We need the rear housing for a breaker's protection electronics. Datum: the ends of four M4 pillars that carry it, X and Z from the middle of the 276 x 76 opening it stands in. Pillars: X ±119, Z −27 and X ±98, Z +4.

The board is 268.8 x 68.8 x 1.6, its rear face 13.9 in front of the datum, with components behind it. A flat lid closes the housing 17.0 in front, held by 2.9 thread-forming screws at (−72, +10) and (82, −10). Plugs enter from behind: 33 x 17 clear at X ±80, Z +23, and 27 x 25 clear at X ±20, Z +8.

It must insulate and not feed a fire. Loads are only plugging and vibration. 1,000 a year.

A tray open to the front suits this: the board drops in, the lid closes it, and the plugs stay at the back. Flame-retardant polycarbonate insulates and is tough enough for snagged wiring. Moulding forms all the bosses and openings at once.

The tray is 274 × 74 at the rim, 1 mm clear of the opening all round, with 2 mm walls and 1° of draft.

Six bosses rise 11.9 from the floor and carry the board, which leaves that height for components. Four are 9 in diameter with clearance holes, so the M4 screws clamp board and case to the pillars together. Two are 7 in diameter with 2.3 pilots for the lid's screws, and are cored from behind to avoid thick plastic. Floor corners are rounded by 0.8. Four windows in the floor let the plugs through.

CAD program (OpenSCAD, mm):

```openscad
// Trip unit case. The brief's datum lies at x = 0, y = -113.04 (UNIT_BACK), z = 332 here, and "in front" is toward -y.

$fn = 96;

SHEET = 3.04;
DRAFT = 1;
DEEP_DRAFT = 0.6;
CLEAR_4 = 4.5;
PILOT_2_9 = 2.3;  // for thread-forming screws
COVE = 0.8;
SIDES = [-1, 1];
LONG_PILLAR = 110;
UNIT = [-137, 137, 295, 369];  // left, right, bottom, top
UNIT_WALL = 2;
LID_Y = -132;
BOARD_Y = -128.5;
BOARD_T = 1.6;
UNIT_BACK = -SHEET - LONG_PILLAR;
UNIT_SCREWS = [for (s = SIDES, p = [[119, 305], [98, 336]]) [s * p[0], p[1]]];
LID_SCREWS = [[-72, 342], [82, 322]];
UNIT_PORTS = [[-80, 355], [-20, 340], [20, 340], [80, 355]];

PORT_SIZES = [[34, 18], [28, 26], [28, 26], [34, 18]];
LID_BOSS_CORE = 3;

rim_y = LID_Y + UNIT_WALL;
floor_y = UNIT_BACK - UNIT_WALL;
seat_y = BOARD_Y + BOARD_T;

eps = 0.01;
COVE_STEPS = 12;

function about(x, z, wide, high) = [x - wide / 2, x + wide / 2, z - high / 2, z + high / 2];

function grown(rect, by) = [rect[0] - by, rect[1] + by, rect[2] - by, rect[3] + by];

function arc(centre, r, from, to) =
    [for (i = [0 : COVE_STEPS])
        let (a = from + (to - from) * i / COVE_STEPS)
        centre + r * [cos(a), sin(a)]];

// Shapes on it are drawn in (x, z), and rise toward the operator.
module front(y = 0) {
    translate([0, y, 0]) rotate([90, 0, 0]) children();
}

// Hulls a copy of the child at each corner centre of a rounded rectangle.
module corners(rect, r) {
    inner = grown(rect, -r);
    hull()
        for (x = [inner[0], inner[1]], z = [inner[2], inner[3]])
            translate([x, z, 0]) children();
}

// A round that narrows as it goes; lead and tail lengthen it along the same slope.
module drafted(r, amount, angle = DRAFT, lead = 0, tail = 0) {
    translate([0, 0, -lead])
        cylinder(h = amount + lead + tail,
                 r1 = r + lead * tan(angle),
                 r2 = r - (amount + tail) * tan(angle));
}

// One corner of the cavity, rising from the floor, with its cove.
module cavity_corner(r, depth) {
    foot = r - depth * tan(DRAFT);
    centre = [foot + COVE * tan(DRAFT) - COVE / cos(DRAFT), COVE];
    rotate_extrude()
        polygon(concat(
            [[0, 0]],
            arc(centre, COVE, -90, -DRAFT),
            [[r + eps * tan(DRAFT), depth + eps], [0, depth + eps]]));
}

// A drafted boss with a cove round its foot.
module boss(d, height) {
    centre = [d / 2 - COVE * tan(DRAFT) + COVE / cos(DRAFT), COVE];
    rotate_extrude()
        polygon(concat(
            [[0, -eps], [centre[0], -eps]],
            arc(centre, COVE, 270, 180 + DRAFT),
            [[d / 2 - height * tan(DRAFT), height], [0, height]]));
}

module shell() {
    difference() {
        front(rim_y) mirror([0, 0, 1])
            corners(UNIT, 4) drafted(4, UNIT_BACK - rim_y);
        front(floor_y)
            corners(grown(UNIT, -UNIT_WALL), 2) cavity_corner(2, floor_y - rim_y);
        front(UNIT_BACK)
            for (i = [0 : len(UNIT_PORTS) - 1]) {
                port = UNIT_PORTS[i];
                size = PORT_SIZES[i];
                corners(about(port[0], port[1], size[0], size[1]), 1.5)
                    drafted(1.5, UNIT_WALL, lead = eps, tail = eps);
            }
    }
}

difference() {
    union() {
        shell();
        front(floor_y) {
            for (p = UNIT_SCREWS) translate(p) boss(9, floor_y - seat_y);
            for (p = LID_SCREWS) translate(p) boss(7, floor_y - seat_y);
        }
    }
    front(UNIT_BACK) {
        for (p = UNIT_SCREWS) translate(p)
            drafted((CLEAR_4 + 0.5) / 2, UNIT_BACK - seat_y, DEEP_DRAFT, lead = eps, tail = eps);
        for (p = LID_SCREWS) translate(p)
            drafted(3.6 / 2, LID_BOSS_CORE, lead = eps);
    }
    front(seat_y)
        for (p = LID_SCREWS) translate([p[0], p[1], -9])
            cylinder(h = 9 + eps, d = PILOT_2_9);
}
```
